A robot arm's round foot, 140 mm in diameter, stands up through a 146 mm hole in the flat top of a cleaning robot's steel shell, and the gap has to be closed against spray and disinfectant. The foot is bolted to the frame below and the shell is fitted separately, so the two can be up to 3 mm out of line; the foot's side is straight for at least 8 mm above the shell, and the arm above it is no thicker than 100 mm when the closure goes on. It carries no load and nothing turns in it, and we build 100 robots a year.

A flat rubber ring is enough, because nothing moves once it is fitted. EPDM stands up to water and disinfectant, and 2 mm sheet bends to small differences in height. Laser cutting needs no tool for 100 rings a year.

The bore is 138.6 mm, so the ring stretches by 1% on the 140 mm foot and grips it without glue. It slips down over the narrower parts above.

The outside is 154 mm. With foot and hole in line, it laps 4 mm onto the shell, where it is bonded. With the hole 3 mm off centre, its far edge lies 76 mm from the foot's axis and the ring still reaches 77 mm, so 1 mm of lap remains at the worst place. The bond goes on the shell only, so the foot can be unbolted and drawn out of the ring.

The model, in build123d:

```python
"""Foot seal. Stretched on the foot and bonded to the skin."""

from math import radians, sin, tan
from build123d import *

FOOT_D = 140
FOOT_SEAL = (154, 2)
STRETCH = 1.4


def outline(corners):
    """A face through corners (x, y) or (x, y, radius)."""
    points, legs = [Vector(*c[:2]) for c in corners], []
    for k, (corner, p) in enumerate(zip(corners, points)):
        if len(corner) > 2 and corner[2]:
            a, b = (points[k - 1] - p).normalized(), (points[(k + 1) % len(points)] - p).normalized()
            half = radians(a.get_angle(b)) / 2
            legs.append([p + a * (corner[2] / tan(half)), p + (a + b).normalized() * (corner[2] / sin(half) - corner[2]), p + b * (corner[2] / tan(half))])
        else:
            legs.append([p])
    edges = []
    for leg, after in zip(legs, legs[1:] + legs[:1]):
        if len(leg) == 3:
            edges.append(Edge.make_three_point_arc(*leg))
        if (after[0] - leg[-1]).length > 1e-6:
            edges.append(Edge.make_line(leg[-1], after[0]))
    return Face(Wire(edges))


def ring(bore, d, z0, z1):
    return [(bore / 2, z0), (d / 2, z0), (d / 2, z1), (bore / 2, z1)]


def turned(profile, plane=Plane.XY, mode=Mode.ADD):
    """Revolves a profile of (radius, height) corners about the plane's normal."""
    return revolve(plane * (Plane.XZ * outline(profile)), axis=Axis(plane.origin, plane.z_dir), mode=mode)


bore = FOOT_D - STRETCH
d = FOOT_SEAL[0]
z0 = 0
z1 = FOOT_SEAL[1]

with BuildPart() as piece:
    turned(ring(bore, d, z0, z1))

result = piece.part
```
